- Holds a UAV wing's skins to shape 585 mm from the root and hands their air load to the spar: about 45 N at 4 g.
- Datum: the trailing edge; chord 286 mm.
- Skin heights in per cent of chord. Upper: 2.25 at 1.25 from the nose, 5.6 at 7, 7.9 at 15, 9.5 at 30, 8.1 at 56, 5.8 at 70, then straight. Lower: 1.5, 2.6 and 2.8 at 1.25, 7 and 14, then straight from 25.
- Spar: 6 mm thick, 186 mm ahead, notched from above down to 19.2 mm; a 1 mm strip lies along its top edge.
- A 1 mm channel lines the first 3.5 per cent of the nose.
- Stringers, 3 mm wide and 6 mm deep, run under both skins at 250, 218, 154, 124 and 95 mm.
- A rear spar's front face is at 63.5 mm.
- Servo leads with their plugs pass at 139 mm.
- 200 a year.

Nearly every edge of this rib meets something, so it wants a process that cuts many exact notches at no extra cost. A laser does that in 3 mm birch plywood, and the same plate serves either wing.

The outline stays 0.15 mm inside the skins for glue. At the nose it steps in 1.3 mm to take the channel and its two glue lines, and at the back it ends 0.15 mm short of the rear spar. Ten notches let the stringers run through unbroken.

Rib and spar cross by halving. The rib is slotted from below up to 19.2 mm and drops into the spar's notch. Above the slot, and under the strip on the spar's edge, 6.6 mm of wood remains. That is 20 mm², so 45 N shears it at little more than 2 MPa.

A 17 mm hole between the stringers at 154 and 124 mm passes the leads with their plugs.

CAD program (CadQuery, mm):

```python
"""Rib 5."""

import math
import cadquery as cq

SIDES = (1, -1)  # right, left
BOND = 0.15
PLY, THICK_PLY = 3, 6  # birch plywood
DRAFT = 3
ROOT_CHORD = 352
TIP_CHORD = 216
WING_L = 1204
TOP_SLOPE, FLAT_SLOPE = 11, 2


def tan(angle):
    return math.tan(math.radians(angle))


UPPER = ((0, 0), (0.004, 0.012), (0.0125, 0.0225), (0.03, 0.036), (0.07, 0.056), (0.15, 0.079), (0.3, 0.095), (0.42, 0.093), (0.56, 0.081),
         (0.7, 0.3 * tan(TOP_SLOPE)))
LOWER = ((0, 0), (0.004, 0.009), (0.0125, 0.015), (0.03, 0.021), (0.07, 0.026), (0.14, 0.028), (0.25, 0.75 * tan(FLAT_SLOPE)))
RIBS = ((0, THICK_PLY), (150, PLY), (296, THICK_PLY), (382, PLY), (585, PLY), (790, PLY), (995, PLY))  # s, thickness
SPAR_AT = 0.65
SPAR_TOP = 0.0953
SPAR_NOTCH = 8
CAP_T = 1
STRINGER_LINES = {"nose": (308, 189), "front": (268, 165), "first": (188, 118), "second": (148, 99), "third": (108, 81), "aft": (66, 54)}
STRINGER_SIZES = {"Long": (1194, 3, 6), "Front": (892, 3, 6), "Inner": (607, 3, 6), "Outer": (460, 3, 6), "Aft": (383, 6, 3)}
REAR_LINES = ("first", "second", "third")
NOSE_STRIP = 0.035
NOSE_WALL = 1
AILERON_CHORD, HINGE_GAP, HINGE_SPAR = 50, 3, 12
CUT_OUT = AILERON_CHORD + HINGE_GAP / 2
HORN_S = 672
COVER = (72, 116)


def patch(x, y, thick):
    """A plate between two values on each axis."""
    return cq.Workplane().center(sum(x) / 2, sum(y) / 2).rect(abs(x[1] - x[0]), abs(y[1] - y[0])).extrude(thick)


def flank(points, chord, wall, up, cut=0):
    """One side of an aerofoil, wall outside its points, from the nose to cut ahead of the trailing edge at the origin."""
    base = [cq.Vector((x - 1) * chord, up * z * chord) for x, z in points]
    nose, tail = cq.Vector(tan(DRAFT), up).normalized(), (base[-1] * -1).normalized()
    ways = [cq.Vector(0, up), *(((b - a).normalized() + (c - b).normalized()).normalized() for a, b, c in zip(base, base[1:], base[2:])), tail]
    ways[0] = nose if wall else ways[0]
    moved = [p + cq.Vector(-w.y, w.x) * (up * wall) for p, w in zip(base, ways)]
    run = [0.0]
    for a, b in zip(points, points[1:]):
        run.append(run[-1] + math.dist(a, b))
    end = cq.Vector(-cut, up * (cut * abs(tail.y) + wall) / tail.x)
    return [cq.Edge.makeSpline(moved, tangents=[nose * chord, tail * chord], parameters=run, scale=False), cq.Edge.makeLine(moved[-1], end)]


def foil(upper, lower, chord, wall, cut, thick):
    """What lies both below the upper flank and above the lower one."""
    halves = []
    for points, up in ((upper, 1), (lower, -1)):
        edges = flank(points, chord, wall, up, cut)
        start, end = edges[0].startPoint(), edges[1].endPoint()
        corners = [end, cq.Vector(end.x, -up * 50), cq.Vector(start.x, -up * 50), start]
        wire = cq.Wire.assembleEdges([*edges, *(cq.Edge.makeLine(a, b) for a, b in zip(corners, corners[1:]))])
        halves.append(cq.Workplane().newObject([wire]).toPending().extrude(thick))
    return halves[0].intersect(halves[1])


def chord(s):
    return ROOT_CHORD + (TIP_CHORD - ROOT_CHORD) * s / WING_L


def skin_z(x, s, up):
    """The height of the upper (1) or lower (-1) skin's inner face."""
    at = x * ROOT_CHORD / chord(s)
    edge = next(e for e in flank(UPPER if up > 0 else LOWER, ROOT_CHORD, 0, up) if at <= e.endPoint().x)
    low, high = 0, 1
    for _ in range(20):
        t = (low + high) / 2
        low, high = (t, high) if edge.positionAt(t).x < at else (low, t)
    return edge.positionAt(low).y * chord(s) / ROOT_CHORD


def stringer_x(line, s):
    root, tip = STRINGER_LINES[line]
    return -root + (root - tip) * s / WING_L


BEAM_S = [HORN_S + end * (COVER[1] / 2 + 5) for end in (-1, 1)]  # the servo frame's ends
STRINGERS = [("Long", "nose", -1, 1, 1), *(("Long", line, 1, 1, 1) for line in ("nose", *REAR_LINES)),
             *(("Front", "front", up, sum(RIBS[2]) + 2 * BOND, 1) for up in SIDES), *(("Aft", "aft", up, 1, 1) for up in SIDES),
             *((kind, line, -1, s + way * 1.5 * BOND, way) for kind, s, way in zip(("Inner", "Outer"), BEAM_S, (-1, 1)) for line in REAR_LINES)]


def stringer_span(kind, line, up, s, way):
    return sorted((s, s + way * STRINGER_SIZES[kind][0] * WING_L / math.hypot(WING_L, stringer_x(line, WING_L) - stringer_x(line, 0))))


def stringer_place(row):
    """Its middle, in the wing: x along it, z square to its skin."""
    (kind, line, up, *_), span = row, stringer_span(*row)
    a, b = (cq.Vector(stringer_x(line, s), s, skin_z(stringer_x(line, s), s, up)) for s in span)
    middle, s = (a + b) * 0.5, sum(span) / 2
    normal = cq.Vector(2, 0, skin_z(middle.x + 1, s, up) - skin_z(middle.x - 1, s, up)).cross(b - a).normalized()
    return cq.Plane(middle - normal * (up * (BOND + STRINGER_SIZES[kind][2] / 2)), b - a, normal)


def crosses(row, number):
    start, end = stringer_span(*row)
    return start < sum(RIBS[number - 1]) and RIBS[number - 1][0] < end


def lead_hole(s):
    """In a rib, between the first two stringers behind the spar."""
    return (stringer_x("first", s) + stringer_x("second", s)) / 2, 0.035 * chord(s)


number = 5

s, thick = RIBS[number - 1]
c, middle = chord(s + thick), s + thick / 2
spar_x, spar_w = -SPAR_AT * chord(middle), THICK_PLY + 0.2 + thick * 0.07
cut = CUT_OUT + HINGE_SPAR + BOND

nose = patch((-2 * c, (NOSE_STRIP - 1) * c + BOND), (-50, 50), thick).cut(foil(UPPER, LOWER, c, -NOSE_WALL - 2 * BOND, cut, thick))
plate = foil(UPPER, LOWER, c, -BOND, cut, thick).cut(nose)

for z in ((-20, SPAR_TOP * c - SPAR_NOTCH), (SPAR_TOP * c - 0.2 - CAP_T - BOND, 50)):  # for the spar, and its upper cap
    plate = plate.cut(patch((spar_x - spar_w / 2, spar_x + spar_w / 2), z, thick))

for row in STRINGERS:
    if crosses(row, number):
        (_, wide, high), up, at = STRINGER_SIZES[row[0]], row[2], stringer_place(row)
        centre = at.origin + at.xDir * ((middle - at.origin.y) / at.xDir.y)
        half = (wide + 0.2 + thick * abs(at.xDir.x)) / 2
        notch = patch((-half, half), (-up * (high / 2 + BOND), up * high), thick)
        angle = -math.degrees(math.atan2(at.zDir.x, at.zDir.z))
        plate = plate.cut(notch.rotate((0, 0, 0), (0, 0, 1), angle).translate((centre.x, centre.z, 0)))

plate = plate.cut(cq.Workplane().center(*lead_hole(s)).circle(0.03 * c).extrude(thick))

result = plate
```
